Where the sloping spine of a stepper's frame meets its post, the joint bends with 170 N m at every step, and with 250 N m in an overload test. Design a stiffener for the corner beneath the spine; two are used in each frame, so 120,000 a year. The post is a vertical tube of 60 mm. The spine is a box tube 25 mm wide with 2 mm walls and 2.5 mm outer corners, and its underside falls away from the post at 25 degrees. A weld already runs round the joint. A 20 mm tube leaves the post lower down, so nothing may hang more than 33 mm below the corner.

Plates in the middle would push on the spine's thin floor, so each stands close under a side wall, where the spine is stiff. Each is a flat blank of 3 mm S235, stamped, tumbled to take off the burrs, and welded from outside and round both ends.

It reaches 32 mm down the post, within the 33 allowed, and 52 mm back under the spine. Its upper edge follows the 25 degree slope. The corner is cut off, 7 mm down and 5 mm back, to clear the weld already there. Toward the rear the plate thins to a toe about 3 mm high, so its stiffness fades out instead of stopping at a step. The weld at that toe is still the frame's most strained spot: I estimate 180 MPa in use and 270 in overload, which is above yield at the skin. It needs a load test.

The part in CadQuery (millimetres):

```python
"""Gusset. One under each side wall of the spine, against the post, welded from outside and round both ends; its corner is cut off to clear their weld."""

from math import radians, tan
import cadquery as cq

SPINE_SLOPE = 25
GUSSET_T = 3
GUSSET_DROP = 32
GUSSET_LEG = 52
SPINE_FALL = tan(radians(SPINE_SLOPE))
GUSSET = [(0, -7), (0, -GUSSET_DROP), (GUSSET_LEG - 2, -GUSSET_LEG * SPINE_FALL - GUSSET_T), (GUSSET_LEG, -GUSSET_LEG * SPINE_FALL), (5, -5 * SPINE_FALL)]


gusset = (
    cq.Workplane("XY")
    .polyline(GUSSET)
    .close()
    .extrude(GUSSET_T)
    .edges("|Z")
    .fillet(1)
)

result = gusset
```
